Keep rain and grit out of the mouth of a telescopic boom on an outdoor robot.

- The moving tube is 45 mm square with 5 mm corner radii, smooth and coated. It slides 360 mm in all at 30 mm/s, and may sit up to 0.2 mm off centre.
- The part is held between two flat faces: a collar on the fixed tube, and a thin plate in front. Both are 76 mm square, with M4 screws 32.5 mm from each centre line.
- The front plate's opening is 50 mm square.
- The moving tube's front end carries the robot's head on a fork 81 mm wide, held by two M8 screws with lock nuts.
- Drag should be small beside the drive's 1.5 kN.
- Sun, frost and wet; a fitter should be able to renew it with a hex key.
- 40 a year.

A flat sheet with a tight opening does this job, and it needs no mould. EPDM stands sun, frost and water.

The opening is 44.2 mm square, 0.4 mm a side smaller than the tube. Even when the tube sits 0.2 mm off centre, the slack side still presses. The 5 mm corner radii follow the tube's, so the lip also touches there.

The sheet is 2 mm thick. The front plate's opening leaves 2.9 mm of lip free, short enough to scrape and soft enough to bend with the tube's movement, so drag stays small.

The outline matches the collar's 76 mm, and four 4.5 mm holes let the M4 screws pass. A closed ring couldn't be renewed with a hex key alone: it comes off only over the end of the tube, after the fork and the head are unbolted with a spanner as well. So the sheet has a slit, a plain knife cut 15.9 mm long from the middle of one side of the opening to the outer edge. The fitter takes out the four M4 screws, slides the front plate forward along the tube, and wraps the new sheet round the tube with its slit underneath. The plate and the collar then hold the cut shut, except for its last 2.9 mm through the free lip. There it may gape a little, but it faces down, away from the rain.

The model, in build123d:

```python
"""Boom wiper."""

import math
from functools import cache
from build123d import *

RIGHT = (1, 0, 0)
AHEAD = (0, 1, 0)
UP = (0, 0, 1)
CLEAR = {3: 3.4, 4: 4.5, 5: 5.5, 6: 6.6, 8: 9, 10: 11}


def four(x, y, centre=(0, 0)):
    return [(centre[0] + i * x, centre[1] + j * y) for i in (-1, 1) for j in (-1, 1)]


INNER = 45
INNER_R = 5
COLLAR = 76
COLLAR_SCREWS = four(32.5, 32.5)


def at(origin=(0, 0, 0), z=UP, x=None):
    return Plane(origin, x_dir=x or (AHEAD if abs(tuple(z)[0]) > 0.99 else RIGHT if abs(tuple(z)[0]) < 1e-6 else None), z_dir=z).location


def level(points, z=0):
    return [(x, y, z) for x, y in points]


def outline(*corners):
    """A face through corners (x, y); a third number rounds the corner, or chamfers it if negative."""
    edges, ends = [], []
    for k, corner in enumerate(corners):
        p, r = Vector(corner[:2]), corner[2] if len(corner) > 2 else 0
        a, b = ((Vector(corners[j % len(corners)][:2]) - p).normalized() for j in (k - 1, k + 1))
        half = math.radians(a.get_angle(b)) / 2
        back = r / math.tan(half) if r > 0 else -r
        ends.append((p + a * back, p + b * back))
        if r > 0:
            edges.append(Edge.make_three_point_arc(ends[-1][0], p + (a + b).normalized() * (r / math.sin(half) - r), ends[-1][1]))
        elif r < 0:
            edges.append(Edge.make_line(*ends[-1]))
    edges += [Edge.make_line(a[1], b[0]) for a, b in zip(ends, ends[1:] + ends[:1]) if (a[1] - b[0]).length > 1e-6]
    return Face(Wire.combine(edges)[0])


def oblong(x0, x1, y0, y1, r=0):
    return outline((x0, y0, r), (x1, y0, r), (x1, y1, r), (x0, y1, r))


def panel(width, length, r=0):
    return oblong(-width / 2, width / 2, -length / 2, length / 2, r)


def pad(face, start, end, plane=Plane.XY, mode=Mode.ADD):
    extrude(plane.offset(start) * face, end - start, dir=plane.z_dir, mode=mode)


def pocket(face, start, end, plane=Plane.XY):
    pad(face, start, end, plane, Mode.SUBTRACT)


def boss(points, d, length, along=UP, mode=Mode.ADD):
    with Locations(*[at(p, along) for p in points]):
        Cylinder(d / 2, length, align=(Align.CENTER, Align.CENTER, Align.MIN), mode=mode)


def drill(points, d, depth, along=UP):
    boss(points, d, depth, along, Mode.SUBTRACT)


def collar_sheet(t, opening, r, hole):
    with BuildPart() as sheet:
        pad(panel(COLLAR, COLLAR, 6), 0, t)
        pocket(panel(opening, opening, r), 0, t)
        drill(level(COLLAR_SCREWS), hole, t)
    return sheet.part


@cache
def make_boom_wiper():
    with BuildPart() as wiper:
        add(collar_sheet(2, INNER - 0.8, INNER_R, CLEAR[4]))  # its lip presses on the tube
        pocket(oblong(-0.05, 0.05, 0, COLLAR / 2), 0, 2)  # a knife cut, drawn 0.1 wide, by which the sheet goes round the tube
    return wiper.part


result = make_boom_wiper()
```
